Room air enters our fireplace through a louvre below the door, and this is its uppermost blade. Take the louvre's front plane and the unit's centre as datum.

Three upright holders, at x = 0 and ±365 mm, have slots 2.2 mm high that are open to the front and end 16 mm behind the front plane. The jambs at either end are 779 mm apart. A painted steel panel begins 4 mm above the blade's underside, and the next blade lies 8 mm below.

The blades' front edges form a pattern. The blade below lies on the front plane in the middle and steps 6 mm forward at x = ±200 mm. Each blade's step starts 16 mm further out than the one below. It carries nothing but a careless shoe, and is joined to the holders for good before painting. One per unit, 1,500 a year.

A flat blade is enough here, since three holders support it at 365 mm spacing. Mild steel, 2 mm thick, fills the 2.2 mm slots with just enough play to slide in. It also welds to the holders and takes the same stove paint. Laser cutting gives the stepped front edge at no extra cost.

The blade is 774 mm long, which leaves 2.5 mm to each jamb for paint and welding error. Its rear edge is straight and meets the ends of the slots, so all three holders set its depth without a gauge.

The pattern puts the step at x = ±216 mm. The edge runs forward on a 45° slope from ±210 mm, so there is no sharp inner notch to catch dirt. At the outer ends it slopes back again over the last 6 mm, which takes the corners off where a hand might brush them.

The model, in CadQuery:

```python
"""Top slat."""

import cadquery as cq

LIGHT = 2
SHELF_W = 774
SLAT_DEEP = 16
SLAT_STEP, SLAT_STEP_X, SLAT_STAGGER = 6, 168, 16  # each slat steps forward further out than the one below


def symmetric(half):
    """A right-hand run of points, continued by its mirror image."""
    return half + [(-x, y) for x, y in half[::-1] if x]


level = 3

x, step = SHELF_W / 2, SLAT_STEP_X + level * SLAT_STAGGER
slat = (
    cq.Workplane("XY")
    .polyline(symmetric([(step - SLAT_STEP, 0), (step, -SLAT_STEP), (x - SLAT_STEP, -SLAT_STEP), (x, 0), (x, SLAT_DEEP)]))
    .close()
    .extrude(LIGHT)
)

result = slat
```
